One rack a year carries five circuit boards on the flat roof of a robot's housing, indoors, with no load beyond the boards and the pull of their leads. Measured from the roof's centre, the roof spans x ±47.5 and y ±88 mm and takes 2.2 mm tapping screws at (±43, -83.5) and (±31, 62). The boards are 1.6 mm thick: a bridge board 48 x 66 at (-20.5, -43) with holes at ±20.5, ±29.5 from its centre; a power board 36 x 110 at (27.5, -23), holes ±14.5, ±51.5; and three drive boards 26 x 50 at x = -31, 0 and 31, y = 62, holes 0, ±21.5. Two 2 mm leads rise through a 20 x 10 slot in the roof at (-9.5, -59), and must pass under the bridge board. The drive boards' leads leave over their ends.

Five boards at different heights on one base, made once a year, suit a single ABS print. It is printed flat, with posts and walls standing straight up.

The base is a 2 mm sheet with the roof's outline. Only the bays' outer end wall, 3 mm thick, stands past it, from y = 88 to 91. Power and drive boards stand on posts 4 mm high, which clears the heads of the rack's own screws under two of the drive boards. The bridge board stands 11 mm up, so that the leads from the slot can bend beneath it. Corner clips surround it with 0.3 mm of play, and two low bars join them at the sides.

Each drive board lies in a bay 28 x 52 mm, which leaves 1 mm all round. The bay walls are 15 mm high and guard the parts. Notches 12 wide and 4 deep let the leads out at both ends. The boards' posts are 5.6 mm across with 1.7 mm pilots for tapping screws, so no inserts are needed.

CAD program (FreeCAD, mm):

```python
"""Board rack. The roof's centre lies at x = 120.5, y = 0, and its upper face at z = 64."""

import math
import FreeCAD as App
import Part
from FreeCAD import Vector


class Sizes:
    def __init__(self, x, y, l, w, z=None, screw=None, top=None, wall=None):
        self.x, self.y, self.z = x, y, z
        self.l, self.w = l, w
        self.screw = screw
        self.top, self.wall = top, wall


CLEAR = {1.6: 1.8, 2: 2.2, 2.2: 2.5, 2.5: 2.7, 2.9: 3.2, 3: 3.4, 4: 4.5}
PILOT = {2.2: 1.7, 2.9: 2.3}  # for tapping screws in ABS
PRINT_PLAY = 0.3
BOX_X = (73, 168)
BOX_Y = 88
BOX_TOP = 64
BOX_POST = 9
BOX_POSTS = [(x, y * (BOX_Y - BOX_POST / 2)) for x in (BOX_X[0] + BOX_POST / 2, BOX_X[1] - BOX_POST / 2) for y in (-1, 1)]
RACK_T = 2
HARNESS_SLOT = Sizes(x=111, y=-59, l=20, w=10)  # under the bridge board
BRIDGE = Sizes(x=100, y=-43, z=77, l=48, w=66, screw=(20.5, 29.5))
POWER = Sizes(x=148, y=-23, z=70, l=36, w=110, screw=(14.5, 51.5))
BAY = Sizes(x=(89.5, 120.5, 151.5), y=62, z=70, l=26, w=50, screw=(0, 21.5), top=81, wall=3)
RACK_SCREWS = [(x, y) for x, y in BOX_POSTS if y < 0] + [(x, BAY.y) for x in BAY.x[::2]]  # two near the roof's corners, two under drive boards
Z = Vector(0, 0, 1)


def block(x0, x1, y0, y1, z0, z1):
    return Part.makeBox(abs(x1 - x0), abs(y1 - y0), abs(z1 - z0), Vector(min(x0, x1), min(y0, y1), min(z0, z1)))


def rod(d, at, way, length):
    return Part.makeCylinder(d / 2, length, Vector(*at), way)


def oblong(d, travel, points, z0, z1):
    """Slots in which a part of that diameter moves so far each way along x."""
    slots = []
    r = d / 2
    for x, y in points:
        a, b = Vector(x - travel, y - r, z0), Vector(x + travel, y - r, z0)
        c, e = Vector(x + travel, y + r, z0), Vector(x - travel, y + r, z0)
        outline = Part.Wire([
            Part.LineSegment(a, b).toShape(),
            Part.Arc(b, Vector(x + travel + r, y, z0), c).toShape(),
            Part.LineSegment(c, e).toShape(),
            Part.Arc(e, Vector(x - travel - r, y, z0), a).toShape(),
        ])
        slots.append(Part.Face(outline).extrude(Vector(0, 0, z1 - z0)))
    return slots


def harness_slot(z0, z1):
    s = HARNESS_SLOT
    return oblong(s.w, (s.l - s.w) / 2, [(s.x, s.y)], z0, z1)


def board_screws(b, x=None):
    return sorted({((b.x if x is None else x) + i * b.screw[0], b.y + k * b.screw[1]) for i in (-1, 1) for k in (-1, 1)})


top, reach = BOX_TOP + RACK_T, BAY.w / 2 + 1
rack = block(*BOX_X, -BOX_Y, BOX_Y, BOX_TOP, top)
rack = rack.makeFillet(3, [e for e in rack.Edges if e.BoundBox.ZLength > RACK_T / 2])
rack = rack.fuse(block(*BOX_X, BAY.y - reach - BAY.wall, BAY.y + reach + BAY.wall, BOX_TOP, BAY.top)).removeSplitter()
cuts = []
for x in BAY.x:
    cuts.append(block(x - BAY.l / 2 - 1, x + BAY.l / 2 + 1, BAY.y - reach, BAY.y + reach, top, BAY.top))
    for y in (BAY.y - reach, BAY.y + reach):  # notches for the leads
        cuts.append(block(x - 6, x + 6, y - BAY.wall - 1, y + BAY.wall + 1, BAY.top - 4, BAY.top))
rack = rack.cut(cuts)

# Corner clips and side bars round the bridge board
holders = []
for x, y in board_screws(BRIDGE):
    i, k = math.copysign(1, x - BRIDGE.x), math.copysign(1, y - BRIDGE.y)
    holders.append(block(x - 3.5 * i, x + 6.5 * i, y - 3.5 * k, y + 6.5 * k, top, BRIDGE.z + 3))
for i in (-1, 1):
    holders.append(block(BRIDGE.x + i * (BRIDGE.l / 2 + PRINT_PLAY), BRIDGE.x + i * (BRIDGE.l / 2 + 3), BRIDGE.y - BRIDGE.w / 2, BRIDGE.y + BRIDGE.w / 2, top, BRIDGE.z - 2))
rack = rack.fuse(holders).removeSplitter()
board_l, board_w = BRIDGE.l + 2 * PRINT_PLAY, BRIDGE.w + 2 * PRINT_PLAY
rack = rack.cut(Part.makeBox(board_l, board_w, 5, Vector(BRIDGE.x - board_l / 2, BRIDGE.y - board_w / 2, BRIDGE.z)))

posts, holes = [], []
for z, points in ((BRIDGE.z, board_screws(BRIDGE)), (POWER.z, board_screws(POWER)), *((BAY.z, board_screws(BAY, x)) for x in BAY.x)):
    for x, y in points:
        posts.append(rod(5.6, (x, y, top), Z, z - top))
        holes.append(rod(PILOT[2.2], (x, y, z), -Z, 6))
for x, y in RACK_SCREWS:
    holes.append(rod(CLEAR[2.2], (x, y, BOX_TOP), Z, RACK_T))
rack = rack.fuse(posts).removeSplitter()
rack = rack.cut(holes + harness_slot(BOX_TOP, top))

result = rack.removeSplitter()
Part.show(result)
```
